The rear of a climbing robot's hollow body needs a closure that also takes its lifting line and tether. Two are needed a year, for indoor use. Dimensions are in mm from the body's centre, with depth from the rim.

- Body: hexagon with flats at 118 and 100 in turn, a 118 flat facing +x. Its opening has flats at 112 and 98 and corners of R20.5. Six M3 threads lie 114.5 out, 43 each side of the middle of each 118 flat.
- Ring bolt M8 at the centre, thread 12 long; pull up to 550 N in any direction.
- Power inlet at (−77, 0): body Ø25, four M3 screws on a 28 square.
- Four push buttons at (−24, 66), (0, 66), (24, 66) and (0, 90), with M10 × 0.75 necks 8 long and nuts 5 thick.
- Circuit boards 13 deep inside, with M3 holes at (±50, ±15), (±50, ±45), (±15, −55) and (±15, −85).

A flat plate thick enough for the ring bolt's thread would be heavy, so I mill a ribbed one from 6061. At two a year, milling needs no tool beyond the fixture.

- The flange is 3 mm thick. Below it a 9 mm spigot enters the opening with 0.1 mm a side, so sideways pull goes into the body's walls and not into the six M3 screws.
- Pockets leave a 2 mm skin between 4 mm ribs, which run from a central boss to the rim. The buttons need this thin skin: 2 mm and a 5 mm nut fit their 8 mm neck.
- The boss is Ø24 and 12 mm deep, so the whole M8 thread holds.
- A solid pad, 42 mm wide, carries the inlet's bore and its threads.
- Twelve Ø7 posts reach 13 mm inside the rim and hold the boards without separate standoffs.

Pocket corners of R4.2 suit an 8 mm cutter.

The part in build123d (millimetres):

```python
"""Torso cover. A ribbed plate whose rim is a spigot in the torso. It takes the pull of tether and weight-relief line, and carries the boards on posts"""

from dataclasses import dataclass
from math import cos, radians, sin, sqrt
from build123d import *

ARM_FACE = 118  # torso centre to the face that carries an arm
PITCH = {3: 0.5, 4: 0.7, 5: 0.8, 6: 1, 8: 1.25, 10: 1.5}
CLEAR = {3: 3.4, 4: 4.5, 5: 5.5, 6: 6.6}
LEAD_IN = 0.5
SLIP = 0.04
SPIGOT_SLIP = 0.1
SIDE_FACE = 100
TORSO_WALL = 2
ARM_WALL = 6
TORSO_CORNER = 20.5
COVER_T, COVER_SKIN, COVER_DEPTH, COVER_RIB, COVER_BOSS_D, COVER_POST_D, COVER_POCKET_R = 3, 2, 12, 4, 24, 7, 4.2
POWER_POST_X = 50
POWER_PITCH = 30
POWER_POST_H = 16
USB_HUB_AT = (0, 70)
USB_HUB_POSTS = 30
INLET_AT = (-77, 0)
INLET_D = 25
INLET_SQUARE = 28
INLET_PAD_X = -44
INLET_PAD_W = 42
EYE_THREAD = 8
BUTTON_Y = 66
BUTTON_PITCH = 24
BUTTON_THREAD = 10


def mirrored(x, y):
    return [(x, y), (-x, y), (-x, -y), (x, -y)]


def facing(way, at):
    """The plane at that coordinate whose normal is the way named."""
    axis = "xyz".index(way[1])
    normal = [(1 if way[0] == "+" else -1) * (i == axis) for i in range(3)]
    return Plane([at * (i == axis) for i in range(3)], x_dir=(0, 1, 0) if axis == 0 else (1, 0, 0), z_dir=normal)


@dataclass
class Holes:
    """Like holes, each at a place whose z points out of the metal."""
    places: list
    d: float
    depth: float
    kind: str = "drill"  # or tap, ream
    blind: bool = False
    sink: float = 0
    counterbore: tuple = ()

    @property
    def drill_d(self):
        return {"drill": self.d, "tap": self.d - PITCH.get(self.d, 0), "ream": round(self.d - 0.2, 1)}[self.kind]

    @property
    def drill_depth(self):
        return self.depth + {"drill": 0, "tap": 3 * PITCH.get(self.d, 0), "ream": 1}[self.kind] * self.blind


def on(way, at, points):
    """Places on a face; points are its other two coordinates, in the order x, y, z."""
    axis = "xyz".index(way[1])
    return [Location(facing(way, at).shift_origin((*p[:axis], at, *p[axis:]))) for p in points]


def drill(*groups):
    for h in groups:
        half = [(0, 0), (h.d / 2, 0), (h.d / 2, -h.depth)]
        if h.sink:
            half[1:2] = [(h.sink / 2, 0), (h.d / 2, (h.d - h.sink) / 2)]
        if h.counterbore:
            half[1:2] = [(h.counterbore[0] / 2, 0), (h.counterbore[0] / 2, -h.counterbore[1]), (h.d / 2, -h.counterbore[1])]
        if h.blind and h.kind != "drill":
            half += [(h.drill_d / 2, -h.depth), (h.drill_d / 2, -h.drill_depth)]
        half.append((0, -h.drill_depth - 0.3 * h.drill_d * h.blind))
        half = [(0, 0.5), (half[1][0], 0.5), *half[1:]]
        tool = Solid.revolve(Face(Wire.make_polygon([(r, 0, z) for r, z in half])), 360, Axis.Z)
        with Locations(*h.places):
            add(tool, mode=Mode.SUBTRACT)


def hexagon(arm_face, side_face):
    half = (2 * side_face - arm_face) / sqrt(3)
    return [(arm_face * cos(radians(a)) - y * sin(radians(a)), arm_face * sin(radians(a)) + y * cos(radians(a))) for a in (0, 120, 240) for y in (-half, half)]


TORSO_COVER_SCREWS = [(p.X, p.Y) for a in (0, 120, 240) for y in (-43, 43) for p in [Vector(ARM_FACE - 3.5, y).rotate(Axis.Z, a)]]


def torso_room(z, inset=0.0):  # open to the rear
    with BuildSketch(Plane.XY.offset(z)) as room:
        Polygon(*hexagon(ARM_FACE - ARM_WALL - inset, SIDE_FACE - TORSO_WALL - inset), align=None)
        fillet(room.vertices(), TORSO_CORNER - inset)
    return room.sketch


POWER_SCREWS = mirrored(POWER_POST_X, POWER_PITCH / 2) + mirrored(POWER_POST_X, 1.5 * POWER_PITCH)
USB_HUB_SCREWS = mirrored(USB_HUB_POSTS / 2, USB_HUB_POSTS / 2)
COVER_POSTS = POWER_SCREWS + [(USB_HUB_AT[0] + x, y - USB_HUB_AT[1]) for x, y in USB_HUB_SCREWS]  # the boards hang face down
INLET_SCREWS = [(INLET_AT[0] + x, INLET_AT[1] + y) for x, y in mirrored(INLET_SQUARE / 2, INLET_SQUARE / 2)]
BUTTONS, CONSENT_AT = [(i * BUTTON_PITCH, BUTTON_Y) for i in (-1, 0, 1)], (0, BUTTON_Y + BUTTON_PITCH)
COVER_RIBS_Z, COVER_POSTS_Z = COVER_T - COVER_DEPTH, COVER_T - POWER_POST_H
COVER_POST_HOLES = Holes(on("-z", COVER_POSTS_Z, COVER_POSTS), 3, 6, "tap", True)
COVER_INLET_BORE = Holes(on("+z", COVER_T, [INLET_AT]), INLET_D + 2 * SPIGOT_SLIP, COVER_DEPTH, sink=INLET_D + 2 * (SPIGOT_SLIP + LEAD_IN))
COVER_HOLES = [Holes(on("+z", COVER_T, TORSO_COVER_SCREWS), CLEAR[3], COVER_T), Holes(on("+z", COVER_T, INLET_SCREWS), 3, 8, "tap", True),
               Holes(on("+z", COVER_T, [(0, 0)]), EYE_THREAD, COVER_DEPTH, "tap"), Holes(on("+z", COVER_T, [*BUTTONS, CONSENT_AT]), BUTTON_THREAD + 0.2, COVER_SKIN)]


def cover_pockets():
    """Six, between the rim, the ribs, the eye's boss and the inlet's pad."""
    inside = torso_room(0, COVER_RIB)
    with BuildSketch(Plane.XY.offset(COVER_RIBS_Z)) as pockets:
        add(inside)
        for angle in (0, 60, 120):
            Rectangle(2 * ARM_FACE, COVER_RIB, rotation=angle, mode=Mode.SUBTRACT)
        Circle(COVER_BOSS_D / 2, mode=Mode.SUBTRACT)
        with Locations((INLET_PAD_X, 0)):
            Rectangle(ARM_FACE, INLET_PAD_W, align=(Align.MAX, Align.CENTER), mode=Mode.SUBTRACT)
        fillet([v for v in pockets.vertices() if min(v.distance_to(smooth) for smooth in inside.vertices()) > SLIP], COVER_POCKET_R)
    return pockets.sketch


with BuildPart() as cover:
    with BuildSketch():
        Polygon(*hexagon(ARM_FACE, SIDE_FACE), align=None)
    extrude(amount=COVER_T)
    extrude(torso_room(0, SPIGOT_SLIP), COVER_RIBS_Z)
    chamfer(cover.edges().group_by(Axis.Z)[0], LEAD_IN)
    extrude(cover_pockets(), COVER_DEPTH - COVER_SKIN, mode=Mode.SUBTRACT)
    with BuildSketch(Plane.XY.offset(COVER_POSTS_Z)):
        with Locations(*COVER_POSTS):
            Circle(COVER_POST_D / 2)
    extrude(amount=POWER_POST_H - COVER_SKIN)
    drill(COVER_POST_HOLES, COVER_INLET_BORE, *COVER_HOLES)

result = cover.part
```
